Two of these a year carry the tyres of a 3.8 kg lawn robot. Each takes a polyurethane tyre of 138 mm bore, 160 mm outside and 25 mm width, which is stretched on without glue, and sits on a metal adapter along the wheel's axis: a knurled body 12.08 mm across and 23.5 mm long, with a 22 mm collar 11 mm inboard of the tyre's middle and an M6 screw with a 16 mm head at the outer end. The drive gives up to 1.77 N m, the ground pushes with about 15 N, and stones and wet grass are normal.

A tyre that isn't glued needs a rim larger than its bore and something to bite. The rim is 140 mm, which stretches the tyre by 1.4%. Two rings, 0.5 mm high and 6 mm to either side of the middle, dig into it. The rim is 24.4 mm wide, so the tyre stands 0.3 mm proud of it at each side.

PA12 printed from powder suits two wheels a year and allows the dish on both sides. The web is 9 mm thick; at the boss the torque shears it by only 1,770 / (2π x 19² x 9) = 0.09 MPa.

The boss is 38 mm across and 22 mm wide, with a 2 mm nose on the outer side. That makes the bore 24 mm long, 0.5 mm more than the adapter's body, so the screw clamps the wheel. The 12 mm bore is reamed after printing, and a 0.5 mm chamfer leads the knurl in.

The model, in CadQuery:

```python
"""Wheel centre."""

import cadquery as cq

WHEEL_W = 25
RIM_D, RIM_LIP, WEB_T, DISH_R = 140, 5, 9, 3
BOSS_D, BOSS_W, NOSE_D, NOSE_H, EDGE_R = 38, 22, 22, 2, 1.5
TYRE_PROUD = 0.3
BARB_Z, BARB_W, BARB_H = 6, 2, 0.5  # two rings on the rim bite into the tyre
ADAPTER_D = 12
LEAD_IN = 0.5

dish, side = (BOSS_D / 2, RIM_D / 2 - RIM_LIP), WHEEL_W / 2 - TYRE_PROUD
half = [
    (RIM_D / 2, BARB_Z - BARB_W / 2),
    (RIM_D / 2 + BARB_H, BARB_Z),
    (RIM_D / 2, BARB_Z + BARB_W / 2),
    (RIM_D / 2, side),
    (dish[1], side),
    (dish[1], WEB_T / 2),
    (dish[0], WEB_T / 2),
    (dish[0], BOSS_W / 2),
    (ADAPTER_D / 2, BOSS_W / 2),
]
section = half + [(r, -z) for r, z in reversed(half)]

wheel = (
    cq.Workplane("XZ")
    .polyline(section)
    .close()
    .revolve(360, (0, 0, 0), (0, 1, 0))
)
wheel = (
    wheel.edges("%CIRCLE")
    .filter(lambda e: abs(abs(e.Center().z) - WEB_T / 2) < 0.01)
    .fillet(DISH_R)
)
wheel = (
    wheel.edges("%CIRCLE")
    .filter(lambda e: abs(e.Center().z) > BOSS_W / 2 - 0.01 and min(abs(e.radius() - r) for r in dish) < 0.01)
    .fillet(EDGE_R)
)

nose = (
    cq.Workplane("XY", origin=(0, 0, BOSS_W / 2))
    .circle(NOSE_D / 2)
    .circle(ADAPTER_D / 2)
    .extrude(NOSE_H)
)
wheel = wheel.union(nose)
wheel = (
    wheel.edges("%CIRCLE")
    .filter(lambda e: abs(e.radius() - ADAPTER_D / 2) < 0.01 and abs(e.Center().z + BOSS_W / 2) < 0.01)
    .chamfer(LEAD_IN)
)

result = wheel
```
